Behind the dry box of a flooded toy shark there is room for 20 cm³ of buoyancy to carry steel ballast in the keel. It is to be filled by three identical pieces, 300,000 a year. Datum is the top edge of the box's rear wall, which is 25 mm wide and 19.5 mm high. A frame overhead is level with this edge for 7 mm aft, then climbs to 12 mm above it at 20 mm aft; small ribs hang beneath the slope. Screw posts leave 13.2 mm each side of the centre, and the ballast's top is 27.3 mm below the datum. The space is under water in use. The first tail link, an open ring, hinges 26 mm aft and swings 20° each way; inside, it leaves 15.5 mm each side of its own centre line.

One shape three times over means one die and no mix-ups. Each piece is a plain block of closed-cell foam, 25 mm wide, 24 mm high and 12 mm thick, cut from sheet with 2 mm corners. That is 7.2 cm³ each and 21.5 cm³ together, just over the need.

The width matches the box's wall, so the first block covers nearly all of that wall, and it stays 0.7 mm clear of the screw posts. Three thicknesses make 36 mm, which is 10 mm past the hinge. At 20° the last block's corner lies 12.5 x cos 20° + 10 x sin 20° = 15.2 mm off the link's centre line, so it just clears.

The overhead frame climbs toward the rear. A single deep block would have to be cut to that slope. Separate blocks can each be stuck on higher than the one before, which lifts the foam and so helps the toy stay upright. The 24 mm height lets the first one fit between frame and ballast.

The model, in FreeCAD:

```python
"""Rear float. Closed-cell foam behind the box, which carries the keel plates and the first links"""

import FreeCAD as App
import Part
from FreeCAD import Vector

REAR_FLOAT, REAR_FLOAT_T = [(12.5, 2), (12.5, 26)], 12  # x, and depth under the box's rim, before the three blocks are raised by 1.5, 3.5 and 9.5
BLANK_R = 2  # corners of the die-cut pieces


def mirrored(half):
    """The closed outline that a half makes with its mirror image."""
    return [*half, *[(-x, y) for x, y in half[::-1]]]


half = REAR_FLOAT
thickness = REAR_FLOAT_T
corner = BLANK_R

points = [Vector(x, y, 0) for x, y in mirrored(half)]
plan = Part.Face(Part.makePolygon(points + points[:1]))
blank = plan.extrude(Vector(0, 0, thickness))
upright = [e for e in blank.Edges if abs(e.CenterOfMass.z - thickness / 2) < 1e-6]
blank = blank.makeFillet(corner, upright)

result = blank
Part.show(result)
```
